Behind a spindle moulder's fences, the chips must be caught and led to an extraction hose. Design the walls of that hood. Count from the spindle's axis at the table top: x away from the operator, z up.

The walls stand on a 6 mm base plate, whose opening is 200 mm wide and reaches back to x 105. A lid lies on them at z 132. Both are welded on. The front, at x -20, stays open for the cutter, which is 100 mm in diameter and turns at up to 8,800 rpm.

At the back, a tube of 100 mm outside and 96 mm inside diameter is welded on, with its axis at z 68. Clamp posts of 20 mm diameter stand at x 75, 155 mm to each side. Build rate: 300 a year.

Three walls round an open front make a U, so I fold them from one strip of 3 mm S235, with 3 mm inside radii. Two bends replace two corner welds, and chips find no seam to lodge in.

The strip is 126 mm high, from base to lid. The U is 220 mm wide outside, so its walls stand 7 mm clear of the base's opening and the posts keep 35 mm of free space. It reaches back to x 150, on solid base plate.

These sizes leave 57 mm between the cutter and each side wall, and room for the outlet: the 100 mm tube fits on the flat of the rear wall, with 12 mm below it and 14 mm above for the weld. The hole is 96 mm, equal to the tube's bore, so no edge stands in the air stream.

The part in OpenSCAD (millimetres):

```openscad
// Hood body.

$fn = 96;

WALL = 3;
HOOD_X = [-20, 150];
HOOD_W = 110;
HOOD_H = 132;
BASE_T = 6;

x0 = HOOD_X[0];
x1 = HOOD_X[1];
length = x1 - x0;
height = HOOD_H - BASE_T;
eps = 0.01;

// Rectangle from x = 0, centred on y, with its two +x corners rounded.
module outline(l, w, r) {
    hull() {
        translate([0, -w / 2])
            square([l - r, w]);
        for (s = [-1, 1])
            translate([l - r, s * (w / 2 - r)])
                circle(r = r);
    }
}

module inside() {
    translate([x0 - eps, 0, BASE_T - eps])
        linear_extrude(height + 2 * eps)
            outline(length - WALL + eps, 2 * (HOOD_W - WALL), WALL);
}

difference() {
    translate([x0, 0, BASE_T])
        linear_extrude(height)
            outline(length, 2 * HOOD_W, 2 * WALL);
    inside();
    translate([x1 - WALL - eps, 0, 68])
        rotate([0, 90, 0])
            cylinder(d = 96, h = WALL + 2 * eps, $fn = 192);
}
```
